Liquid enters a bottle-top dispenser's pump through this upright check valve, whose 5 mm alumina ball weighs 0.26 g and closes by weight alone. Depths count from the ring-shaped face in the pump body, 7.2 to 9.8 mm wide, on which the valve's upper end seals: the port is tapped M11x1 from 2.5 to 10 mm down, where it opens; a ball stop, its body 8 mm wide and 6.7 mm long, is pressed in from above, with the body below the face, and halts the ball's centre 2.2 mm below its own foot after 1.5 mm of lift; and an FEP filling tube, 6 mm outside and 4.5 mm inside, pushes on below. The user adjusts that tube with a pull of about 20 N, pressure reaches 1 bar, and the valve stands in water, ethanol or bleach and is autoclaved at 121 °C, with 20,000 needed each year.

A ball this light seals only on a clean, true seat. The seat is a 90° cone formed by an end core, so no mould seam crosses it. PFA bears the liquids and the autoclave, and gives a little under the hard ball.

The chamber is 6.4 mm wide. That leaves about 12.5 mm² round the ball, more than the 4.9 mm² of the 2.5 mm inlet bore. The ball stop is pressed 0.2 mm tight into a pocket 7 mm deep and ends 0.3 mm below the sealing face.

The top 4 mm is plain, because the tap leaves no full thread at the port's end. A 12 mm spanner hexagon stops 1 mm short of the pump body, so the end face always seals first.

The nipple is 12 mm long and 4.7 mm wide, 0.2 mm over the tube's bore. A 5 mm barb near its root resists the pull. The last 5 mm is a smooth sealing land with a tapered end, also formed without a seam.

The model, in CadQuery:

```python
"""Filling valve. Origin on the end face that seals in the block."""

from math import cos, radians, tan
import cadquery as cq

DRAFT = tan(radians(0.5))  # least draft, mm per mm
PRESS, RING = 0.2, 0.15  # fluoropolymer joints: interference on the diameter, and height of a barb
FINE = 1
INLET_D = 11
INLET_DEPTH = 10
PORT_THREAD = 7.5
CHAMBER_D = 6.4
INSERT_D = 7.8
INLET_SEAT = 11
INLET_HEX = 12
NIPPLE_Z = 14
NIPPLE_L = 12
NIPPLE_LAND = 5
POCKET_L = 7
INLET_NOSE = INLET_DEPTH - PORT_THREAD + 1.5 * FINE  # plain end that clears the tap's lead
INNER_BORE = 4.5


def hexagon(flats, height):
    """A spanner hexagon with broken corners, open in the middle."""
    corners = cq.Workplane("XY").circle(0.545 * flats).extrude(height)
    return (
        cq.Workplane("XY")
        .polygon(6, flats / cos(radians(30)))
        .circle(INSERT_D / 2 + 0.5)
        .extrude(height)
        .intersect(corners)
    )


r, nipple_r, bore_r, end, grip = INLET_D / 2, (INNER_BORE + PRESS) / 2, 1.25, -NIPPLE_Z - NIPPLE_L, 3
throat, nose_r = bore_r - INLET_SEAT - CHAMBER_D / 2, (INLET_D - FINE) / 2 - 0.2

valve = (
    cq.Workplane("XZ")
    .polyline([
        (INSERT_D / 2, 0),
        (nose_r, 0),
        (nose_r, -INLET_NOSE),
        (r, -INLET_NOSE),
        (r, -NIPPLE_Z),
        (nipple_r, -NIPPLE_Z),
        (nipple_r, -NIPPLE_Z - 3),
        (nipple_r + RING, -NIPPLE_Z - 3.5),
        (nipple_r, end + NIPPLE_LAND),
        (nipple_r, end + 1.5),
        (nipple_r - 0.25, end),
        (bore_r + (throat - end) * DRAFT, end),
        (bore_r, throat),
        (CHAMBER_D / 2, -INLET_SEAT),
        (CHAMBER_D / 2, -POCKET_L),
        (INSERT_D / 2, -POCKET_L),
    ])
    .close()
    .revolve(360, (0, 0, 0), (0, 1, 0))
    .union(hexagon(INLET_HEX, grip).translate((0, 0, -NIPPLE_Z)))
)

result = valve
```
